Turns with a drone's rotor and joins three things: the ring of magnets, the shaft and the blade clamp.

Heights are from the motor's mounting face.
- Magnet ring: steel, 138 mm outside, 134 mm inside, top edge at 53 mm. Six M3 countersunk screws enter radially at 48.5 mm.
- Shaft: 15 mm, with a 22 mm head that rests on top of this part. It pulls this part down on the upper bearing's inner ring, 20.4 mm across, at 44 mm.
- Blade clamp: sits at 60 mm, with four M5 screws on a 34 mm square. It is a bridge closed on top and sides, 128 mm long, 62 mm wide in the middle and 30 mm at the ends; its length lies along the program's x axis.
- Fixed parts below: the bearing's housing, 32 mm inside and 41 mm outside, reaches 47 mm; the windings round it reach 43.5 mm.
- Peak thrust 410 N, torque 25 N m, speed up to 3,000 rpm.
- The windings need cooling air. Rain and spray get in.
- Quantity: 8,000 a year.

Torque passes from the ring to the blade clamp, and thrust from the clamp to the shaft's head. A shallow dished wheel links them, die-cast in A380 because its windows and ribs then cost no machining.

The ring fits over a turned spigot of 133.96 mm and stops on a step at 53 mm. Six M3 threads hold it; peak torque loads each screw with only 25 / (6 × 0.067) = 62 N. The shaft's bore is turned with the top face, so the blade clamp sits square to the axis. The hub's 20 mm foot bears on the inner ring alone and clears the bearing's outer ring.

The web is 3.5 mm thick. Of the six windows, four let air through to the windings; the other two lie under the blade clamp's ends, which cover them. A rib runs under each spoke between the windows. The four M5 threads lie in bosses that make them 10 mm deep. Twelve shallow notches mark the top edge. Powder coating protects the rest, with the fits kept bare.

CAD program (FreeCAD, mm):

```python
"""Motor bell."""

import math
import FreeCAD as App
import Part
from FreeCAD import Vector

BEARING = (15, 32, 9)                     # 6002
BEARING_Z = (2.2, 35)
CARRIER_TOP = 47
BELL_D, RING_BORE, RING_Z, BELL_TOP = 138, 134, (13, 53), 60
RING_SCREW_Z, RING_SCREWS = 48, 6
BELL_NOTCH, BELL_NOTCHES = (64, 12, 2.5), 12          # round its top edge: from this radius, width, depth
HUB_SCREWS = [(x, y) for x in (-17, 17) for y in (-17, 17)]


def tan(degrees): return math.tan(math.radians(degrees))


Z = Vector(0, 0, 1)


def outline(points, z, radius=0, inset=0):
    """A convex, counterclockwise polygon, with its corners rounded and its sides moved in by the inset."""
    corners = [Vector(x, y, z) for x, y in points]
    sharp, arcs = [], []
    for before, corner, after in zip(corners[-1:] + corners[:-1], corners, corners[1:] + corners[:1]):
        n1 = Z.cross(corner - before).normalize()
        n2 = Z.cross(after - corner).normalize()
        inward = (n1 + n2) * (1 / (1 + n1.dot(n2)))
        sharp.append(corner + inward * inset)
        if radius:
            centre, r = corner + inward * radius, radius - inset
            middle = (n1 + n2).normalize()
            arcs.append((centre - n1 * r, centre - middle * r, centre - n2 * r))
    if not radius:
        return Part.makePolygon(sharp + sharp[:1])
    edges = []
    for arc, following in zip(arcs, arcs[1:] + arcs[:1]):
        edges.append(Part.Arc(*arc).toShape())
        edges.append(Part.LineSegment(arc[2], following[0]).toShape())
    return Part.Wire(edges)


def oblong(x0, x1, y0, y1):
    return [(x0, y0), (x1, y0), (x1, y1), (x0, y1)]


def drafted(points, z0, z1, draft, radius=0):
    """The outline drawn out from z0 to z1, its sides leaning in by the draft."""
    inset = abs(z1 - z0) * tan(draft)
    return Part.makeLoft([outline(points, z0, radius), outline(points, z1, radius, inset)], True, True)


def cones(d, centres, z0, z1, draft):
    """Bosses or core pins, d across at z0 and narrowing toward z1."""
    way, length = Z * math.copysign(1, z1 - z0), abs(z1 - z0)
    return [Part.makeCone(d / 2, d / 2 - length * tan(draft), length, Vector(x, y, z0), way) for x, y in centres]


def turned(profile):
    """Revolves a profile of (radius, length along the axis)."""
    points = [Vector(r, 0, z) for r, z in profile]
    return Part.Face(Part.makePolygon(points + points[:1])).revolve(Vector(0, 0, 0), Z, 360)


def round_about(shape, count, first=0):
    return [shape.rotated(Vector(0, 0, 0), Z, first + 360 * k / count) for k in range(count)]


def tapped(at, along, size, depth):
    """A thread, cut at its full diameter."""
    return Part.makeCylinder(size / 2, depth + 0.5, at - along * 0.5, along)


BEARING_TOP = BEARING_Z[1] + BEARING[2]
BELL_WEB, BELL_RIM = BELL_TOP - 3.5, RING_Z[1] - 8.5
BELL_SPIGOT = [(RING_BORE / 2 - 0.62, BELL_RIM), (RING_BORE / 2 - 0.02, BELL_RIM + 0.6), (RING_BORE / 2 - 0.02, RING_Z[1])]


def bell_vents(z0, z1):
    """Six windows between the spokes."""
    window = [(35, -11), (54, -20.5), (57.5, 0), (54, 20.5), (35, 11)]
    return round_about(drafted(window, z0, z1, 3, 4), 6)


def bell_notches():
    start, wide, deep = BELL_NOTCH
    notch = drafted(oblong(start, BELL_D / 2 + 4, -wide / 2, wide / 2), BELL_TOP + 1, BELL_TOP - deep, 5, 2)
    return round_about(notch, BELL_NOTCHES, 180 / BELL_NOTCHES)


def bell_casting():
    bell = cones(BELL_D + 0.1, [(0, 0)], RING_Z[1] - 0.4, BELL_TOP + 0.4, 1)[0]
    bell = bell.fuse(cones(RING_BORE + 1.1, [(0, 0)], RING_Z[1], BELL_RIM, 1.5))
    bell = bell.cut(cones(RING_BORE - 11, [(0, 0)], BELL_RIM - 1, BELL_WEB, 3))
    spoke = drafted(oblong(11, RING_BORE / 2 - 4, -1.8, 1.8), BELL_WEB + 1, BELL_WEB - 5, 3)
    bell = bell.fuse(
        cones(25, [(0, 0)], BELL_WEB + 1, CARRIER_TOP + 1.5, 2)
        + cones(20, [(0, 0)], CARRIER_TOP + 2, BEARING_TOP - 0.4, 2)
        + cones(10, HUB_SCREWS, BELL_WEB + 1, BELL_TOP - 10, 3)
        + round_about(spoke, 6, 30)
    ).removeSplitter()
    bell = bell.cut(
        cones(3.8, HUB_SCREWS, BELL_TOP - 11, BELL_TOP + 1, 1.5)
        + cones(BEARING[0] - 0.6, [(0, 0)], BEARING_TOP - 1, BELL_TOP + 1, 1)
    )
    return bell.cut(bell_vents(BELL_WEB - 0.5, BELL_TOP + 1)).cut(bell_notches())


SHAFT_SEAT = [(BEARING[0] / 2 + 0.5, BELL_TOP), (BEARING[0] / 2, BELL_TOP - 0.5), (BEARING[0] / 2, BEARING_TOP)]


def bell_bores():
    ring_screw = tapped(Vector(RING_BORE / 2, 0, RING_SCREW_Z + 0.5), Vector(-1, 0, 0), 3, 7.5)
    return round_about(ring_screw, RING_SCREWS) + [tapped(Vector(x, y, BELL_TOP), -Z, 5, 11.7) for x, y in HUB_SCREWS]


def make_motor_bell():
    bell = bell_casting()
    bell = bell.cut(turned([*BELL_SPIGOT, (80, RING_Z[1]), (80, 40), (BELL_SPIGOT[0][0], 40)]))
    bell = bell.cut(turned([(0, 40), (12, 40), (12, BEARING_TOP), *SHAFT_SEAT[::-1], (80, BELL_TOP), (80, 70), (0, 70)]))
    return bell.cut(bell_bores()).removeSplitter()


result = make_motor_bell()
Part.show(result)
```
